A small delivery robot presses each drive wheel to the floor with a swinging arm. This bracket holds the arm's pivot under the base plate. 300 are needed a year.

- Mounting face: the plate's underside, 70 mm above the floor, with four M6 threads 26 mm apart along the pin and 36 mm across it.
- Pin: 11.91 mm, level, 36 mm below the plate, midway between the threads.
- On the pin turns a boss with two flanged bushes, 60 mm long over the flanges. All widths together, this bracket's included, scatter by up to 0.7 mm; the arm must never bind.
- The arm is 36 mm high at the pin and swings 2.7° each way.
- Side load: 70 N at the wheel, 172 mm behind the pin.
- Stay at least 15 mm off the floor. Floors are mopped.

Two aligned pin holes below a flat face make a U, so I bend one from 3 mm S235, 54 mm long. The inside width is 60.8 mm. Against the 60 mm boss that leaves 0.8 mm nominal play, and still 0.1 mm when every width is at its worst.

Bending can't place two holes in line well enough for a pin, so both are reamed together to 12 mm after the bend. The legs are 50 mm high. That leaves 8 mm of steel below each hole and 20 mm to the floor, and their free corners are rounded by 8 mm.

With end play, one leg takes the whole side load: 70 N x 36 mm on a section of 54 x 3 mm gives 31 MPa. The wheel's lever adds 12 N m of twist, about 200 N fore and aft at each leg, which acts in the leg's stiff direction. Four 6.6 mm holes take the M6 screws from below. Tumbling removes the burrs, and zinc plating handles the wet floor. At 8 µm thick it narrows the pin holes by about 0.02 mm, which leaves the pin 0.07 mm of play.

The model, in CadQuery:

```python
"""Clevis. The bracket in which a swing arm pivots; it hangs under the chassis.
Drawn upside down: the mounting face is at z = 0, and z points to the floor."""

import cadquery as cq

CLEAR = {3: 3.4, 4: 4.5, 5: 5.5, 6: 6.6, 8: 9}  # clearance drills
CHASSIS_Z = 70
PIVOT_Z = 34
PIN_D = 12
BOSS_L = 56
BUSH_FLANGE = (22, 2)
PIVOT_END_PLAY = 0.8  # more than the bent clevis, the boss and both bushes scatter together
CLEVIS_GAP, CLEVIS_T, CLEVIS_L, CLEVIS_HOLES = BOSS_L + 2 * BUSH_FLANGE[1] + PIVOT_END_PLAY, 3, 54, (26, 36)


half, high = CLEVIS_GAP / 2 + CLEVIS_T, CHASSIS_Z - PIVOT_Z

inside = (
    cq.Workplane("XY", origin=(0, 0, CLEVIS_T))
    .box(CLEVIS_GAP, CLEVIS_L, high + 14, centered=(True, True, False))
    .edges("|Y and <Z")
    .fillet(CLEVIS_T)
)
pivot = cq.Workplane("YZ", origin=(0, 0, high)).circle(PIN_D / 2).extrude(2 * half, both=True)
holes = cq.Workplane("XY").rarray(*CLEVIS_HOLES, 2, 2).circle(CLEAR[6] / 2).extrude(CLEVIS_T)

clevis = (
    cq.Workplane("XY")
    .box(2 * half, CLEVIS_L, high + 14, centered=(True, True, False))
    .edges("|Y and <Z")
    .fillet(2 * CLEVIS_T)
    .cut(inside)
    .edges("|X and >Z")
    .fillet(8)
    .cut(pivot)
    .cut(holes)
)

result = clevis
```
